- One of three ribs in a guard that keeps ropes out of a thruster.
- Radii are from the thruster's axis; z runs forward from the pod's aft face.
- Inner end: a radial hole of 6.2 mm in a 38 mm hub, centred at z 302, its bottom at radius 11.
- Outer end: a 6.2 mm hole at radius 131, parallel to the axis, its bottom at z 45.
- A hoop of 6 mm rod, mean radius 137, passes outside the rib at z 105 and is to be joined to it.
- The pod is 96 mm across up to z 260 and tapers to 38 mm at z 292. The rib must stay clear of it.
- In sea water, on a metal pod that carries a zinc anode. 30 a year.

Both holes call for 6 mm rod, so the rib is 316 stainless rod, bent in one plane and welded to hub and hoop. Alone in sea water, 316 corrodes in tight gaps such as these two holes. It can stay bare here as long as the hub has metal contact with the pod, whose zinc anode then protects the rib too.

It starts with 16 mm of straight rod, half of it inside the hub, turns 50° on a 20 mm radius and runs 83 mm at a slant. It then turns the last 40° on a 150 mm radius. The slanted shape lets a rope slide outward past the thruster instead of lodging in a corner. The rod passes the pod's shoulder with at least 15 mm to spare.

The last 90 mm is straight and parallel to the axis, from z 135 to 45. It drops into its socket from ahead, and the hoop touches it on this straight length, where the weld is easy to place.

The part in FreeCAD (millimetres):

```python
"""Guard stay."""

import math
import FreeCAD as App
import Part
from FreeCAD import Vector

ROD_D = 6
POD_TIP = 292
STAY_R = 131
STAY_END = 45
GUARD_HUB_L = 20
STAY_START, STAY_LEAD, STAY_BENDS = 11, 16, ((50, 20), (40, 150))  # angle, radius
X = Vector(1, 0, 0)


def sin(a):
    return math.sin(math.radians(a))


def cos(a):
    return math.cos(math.radians(a))


def polar(r, a):
    return Vector(r * cos(a), 0, r * sin(a))


STAY_Z = POD_TIP + GUARD_HUB_L / 2


def stay_runs():
    """The two straight lengths of a guard's stay that follow its bends."""
    (a, r), (b, big) = STAY_BENDS
    slant = (STAY_R - STAY_START - STAY_LEAD - r * sin(a) - big * (1 - sin(a))) / cos(a)
    return slant, STAY_Z - r * (1 - cos(a)) - slant * sin(a) - big * cos(a) - STAY_END


start = Vector(STAY_START, 0, STAY_Z)
end = start + X * STAY_LEAD
path = [Part.LineSegment(start, end).toShape()]
heading = 0
for (angle, r), run in zip(STAY_BENDS, stay_runs()):
    centre = end + polar(r, heading - 90)
    middle = centre + polar(r, heading + 90 - angle / 2)
    heading -= angle
    bend_end = centre + polar(r, heading + 90)
    path.append(Part.Arc(end, middle, bend_end).toShape())
    end = bend_end + polar(run, heading)
    path.append(Part.LineSegment(bend_end, end).toShape())

profile = Part.Wire([Part.makeCircle(ROD_D / 2, start, X)])
stay = Part.Wire(path).makePipeShell([profile], True, False)

result = stay
Part.show(result)
```
